Fifty thousand servos a year need a floor that closes the case, carries the control board and lets the lead out. Take the origin at the body's middle, on the plane of the screw heads' outer faces.

- The case above ends at z = 7.3: 40.1 x 20.1 mm, corner radius 1.3, walls 1.3. Inside it, stops for location stand at x = −15.4 and x = 3.8, between side walls at y = ±8.75.
- Four 1.8 mm screws at (±17.5, ±7.8) clamp the whole stack; their heads are 3.4 mm across and fill z = 0 to 1.49.
- The board's underside is at z = 11.
- A 17 mm motor stands on x = 9.9; its solder tags reach down to z = 2.1.
- The lead leaves through the wall at −x in a soft sleeve, centred on z = 5.6, with a neck of 7.6 x 3.7 mm that has to be squeezed.

Dry use, −20 to 60 °C.

A shallow tray does all this in one injection moulding of PA6-GF30, parted at the seam.

The floor runs from z = 0.7 to 2.0, which keeps it 0.1 mm under the motor's tags. The screw heads sit in open corner pockets and stand 0.7 mm proud. Over each head a 1.4 mm pad and a column carry the clamping force up to the seam, so the floor isn't bent by it.

Four props, 1.1 x 1.3 mm, rise to z = 11. They locate the cover with 0.1 mm to the case's stops and side walls, and their tops carry the board. Each stands on a thicker foot below the seam.

The lead's notch is open at the seam, so the sleeve is laid in from above. It is 3.4 mm deep against the neck's 3.7, and closing the case squeezes the sleeve onto the wires. Its sides lean 3 degrees for the mould's shut-off.

The part in build123d (millimetres):

```python
"""Bottom cover."""

from collections import namedtuple
from math import copysign, radians, tan
from build123d import *

CASE_L = 40.1
CASE_W = 20.1
CASE_R = 1.3
BASE_Z, LOWER_SEAM, UPPER_SEAM = 0.7, 7.3, 27.5
DRAFT, SHORT_DRAFT, EDGE_R = 0.5, 2, 0.2
WALL, INSIDE_R = 1.3, 0.35
LEAN = (UPPER_SEAM - LOWER_SEAM) * tan(radians(DRAFT))
SCREW_PITCH = (35, 15.6)
SCREW_HEAD_H = 1.49
SCREW_HOLE = 2.1
COLUMN_R = 2.1
SCREW_SPOTS = [(i * SCREW_PITCH[0] / 2, j * SCREW_PITCH[1] / 2) for i in (-1, 1) for j in (-1, 1)]
Gear = namedtuple("Gear", "module teeth shift addendum pressure_angle backlash", defaults=(1, 20, 0.025))
MOTOR_PINION, WHEEL_1 = Gear(0.3, 10, 0.4, 0.95), Gear(0.3, 50, -0.4)
PINION_3, OUTPUT_WHEEL = Gear(0.5, 10, 0.45, 0.95), Gear(0.5, 34, -0.45)


def centres(pinion, wheel):
    return round(pinion.module * ((pinion.teeth + wheel.teeth) / 2 + pinion.shift + wheel.shift), 1)


OUTPUT_X = -10.1
CENTRE_X = OUTPUT_X + centres(PINION_3, OUTPUT_WHEEL)
MOTOR_X = CENTRE_X + centres(MOTOR_PINION, WHEEL_1)
CRADLE_X = 3.8
BEVEL_H, BEVEL_ANGLE, HEAD_POCKET_R = 1.9, 17, 2
SCREW_PAD_R, SCREW_PAD_Z = 3.1, 2.9
PROP_L, PROP_W, PROP_FIT, PROP_FOOT, PROP_FOOT_Y = 1.1, 1.3, 0.1, (1.2, 1.9), 8.2
BOARD_Z = 11
COLUMN_X = SCREW_PITCH[0] / 2 - COLUMN_R
ROOM_L, ROOM_W = CASE_L - 2 * WALL, CASE_W - 2 * WALL
LEAD_Z = 5.6
GROMMET_R = 1.2
NOTCH = (7.85, 2 * (LOWER_SEAM - LEAD_Z))
SHUT_OFF_DRAFT = 3


def drafted(outline, base, end, angle=DRAFT, edge=0):
    """The outline, drawn from height base to height end, up or down. It narrows by the draft angle; edge rounds its far rim."""
    solids = []
    for face in outline.faces():
        with BuildPart() as prism:
            extrude(face, abs(end - base), dir=(0, 0, 1))
            if angle:
                draft(prism.faces().sort_by(Axis.Z)[1:-1], Plane.XY, angle)
            if edge:
                fillet(prism.faces().sort_by(Axis.Z)[-1].edges(), edge)
            if end < base:
                mirror(about=Plane.XY, mode=Mode.REPLACE)
        solids.append(prism.solid().moved(Pos(0, 0, base)))
    return solids


def discs(d, *spots):
    with BuildSketch() as outline:
        with Locations(*spots):
            Circle(d / 2)
    return outline.sketch


def bars(length, width, *spots, r=0):
    with BuildSketch() as outline:
        with Locations(*spots):
            RectangleRounded(length, width, r) if r else Rectangle(length, width)
    return outline.sketch


def corners(r, spots=SCREW_SPOTS):
    """What lies within r of each screw, and from there out past the case's corner."""
    return bars(4 * r, 4 * r, *[(x + copysign(r, x), y + copysign(r, y)) for x, y in spots], r=r)


def room_outline():
    """The inside at the lower seam: round at the motor, with a screw column in each corner of the other end."""
    with BuildSketch() as outline:
        with Locations((MOTOR_X, 0)):
            Circle(ROOM_W / 2)
            Rectangle(ROOM_L / 2 + MOTOR_X, ROOM_W, align=(Align.MAX, Align.CENTER))
        add(corners(COLUMN_R, SCREW_SPOTS[:2]), mode=Mode.SUBTRACT)
    return outline.sketch


def grommet_notch():
    with BuildPart() as notch:
        with BuildSketch(Plane.YZ.offset(-CASE_L / 2 + WALL / 2)) as section:
            with Locations((0, LOWER_SEAM)):
                Trapezoid(*NOTCH, 90 - SHUT_OFF_DRAFT, align=(Align.CENTER, Align.MIN), rotation=180)
            fillet(section.vertices().group_by(Axis.Y)[0], GROMMET_R)
        extrude(amount=WALL, both=True)
    return notch.part


floor, bevel_z = BASE_Z + WALL, BASE_Z + BEVEL_H
with BuildPart() as shell:
    add(drafted(bars(CASE_L, CASE_W, (0, 0), r=CASE_R), LOWER_SEAM, bevel_z))
    inset = 2 * (LOWER_SEAM - bevel_z) * tan(radians(DRAFT))
    add(drafted(bars(CASE_L - inset, CASE_W - inset, (0, 0), r=CASE_R - inset / 2), bevel_z, BASE_Z, BEVEL_ANGLE))
with BuildPart() as cover:
    add(shell.part)
    add(drafted(corners(HEAD_POCKET_R), BASE_Z, SCREW_HEAD_H, SHORT_DRAFT), mode=Mode.SUBTRACT)
    # Tray. Over each screw head a pad and a column carry the screw's force up to the seam
    with BuildPart(mode=Mode.SUBTRACT):
        add(drafted(room_outline(), LOWER_SEAM, floor, DRAFT, INSIDE_R))
        add(drafted(corners(SCREW_PAD_R), floor, SCREW_PAD_Z, SHORT_DRAFT), mode=Mode.SUBTRACT)
    add(drafted(discs(SCREW_HOLE + LEAN, *SCREW_SPOTS), LOWER_SEAM, SCREW_HEAD_H), mode=Mode.SUBTRACT)
    # Four props locate the cover in the middle case and carry the board
    ends = (-COLUMN_X + PROP_FIT + PROP_L / 2, CRADLE_X - PROP_FIT - PROP_L / 2)
    props = [(x, side * (ROOM_W / 2 - PROP_FIT - PROP_W / 2)) for x in ends for side in (-1, 1)]
    add(drafted(bars(PROP_L, PROP_W, *props), LOWER_SEAM, BOARD_Z, 1, EDGE_R))
    add(drafted(bars(*PROP_FOOT, *[(x, copysign(PROP_FOOT_Y, y)) for x, y in props]), floor, LOWER_SEAM))
    # The two feet at the lead's end run on into the screw columns
    add(drafted(bars(*PROP_FOOT, *[(-COLUMN_X, side * PROP_FOOT_Y) for side in (-1, 1)]), floor, LOWER_SEAM))
    add(grommet_notch(), mode=Mode.SUBTRACT)

result = cover.part
```
